- End stop for the upward stroke of a press head. One sits round each of two upright guide rods.
- Rod: 10 mm diameter, fixed to the head and sliding through a ball bush above.
- It stands on the head's flat top and travels with it.
- At the top of the stroke it meets the lower end of the bush, 19 mm outside with a 10 mm bore. The distance from head to bush is then 28 mm.
- Normally a switch stops the motor there. If the switch fails, the motor pushes with up to 260 N, and one sleeve may have to take it all.
- It must slip over the rod by hand and not mark the bush.
- Warm, dry air; 600 a year.

Only the length has to be right: 28 mm, the distance between head and bush at the top of the stroke. A piece sawn from nylon tube gives that in one cut, with no turning.

The tube is 16 mm outside with a 2.5 mm wall. Its 11 mm bore leaves 0.5 mm round the rod, so it slips on by hand. The outside stays within the bush's 19 mm end, even when the sleeve has moved over by that half millimetre.

If one sleeve takes the motor's whole push, the ring of 106 mm² sees 260 / 106 = 2.5 MPa, which is little for PA6. Nylon is also softer than the steel bush, so it takes any mark itself. The sleeve needs no fixing, because the rod keeps it in place.

The model, in build123d:

```python
"""Stop sleeve."""

from build123d import *

THICK = 10
PLATEN_T = 14
PLATEN_Z = 176
INSULATOR_T = 8
PRESSER_Z = PLATEN_Z + PLATEN_T + INSULATOR_T
SPRING_L = 20
HEAD_Z = PRESSER_Z + THICK + SPRING_L
BUSH_L = 55
BUSH_FLANGE_T = 6
BRIDGE_Z = 305
BUSH_Z = BRIDGE_Z + THICK + BUSH_FLANGE_T
ORIGIN = [(0, 0)]
LOW = (Align.CENTER, Align.CENTER, Align.MIN)


def rounds(*steps):
    """Cylinders on the z axis: diameter, from, to."""
    for d, low, high in steps:
        with Locations((0, 0, low)):
            Cylinder(d / 2, high - low, align=LOW)


def holes(d, points):
    """Through holes along z."""
    with Locations(*points):
        Cylinder(d / 2, 500, mode=Mode.SUBTRACT)


SLEEVE_D, SLEEVE_WALL, SLEEVE_L = 16, 2.5, BUSH_Z - BUSH_L - HEAD_Z - THICK
d = SLEEVE_D
bore = SLEEVE_D - 2 * SLEEVE_WALL
length = SLEEVE_L

with BuildPart() as tube:
    rounds((d, 0, length))
    holes(bore, ORIGIN)

result = tube.part
```
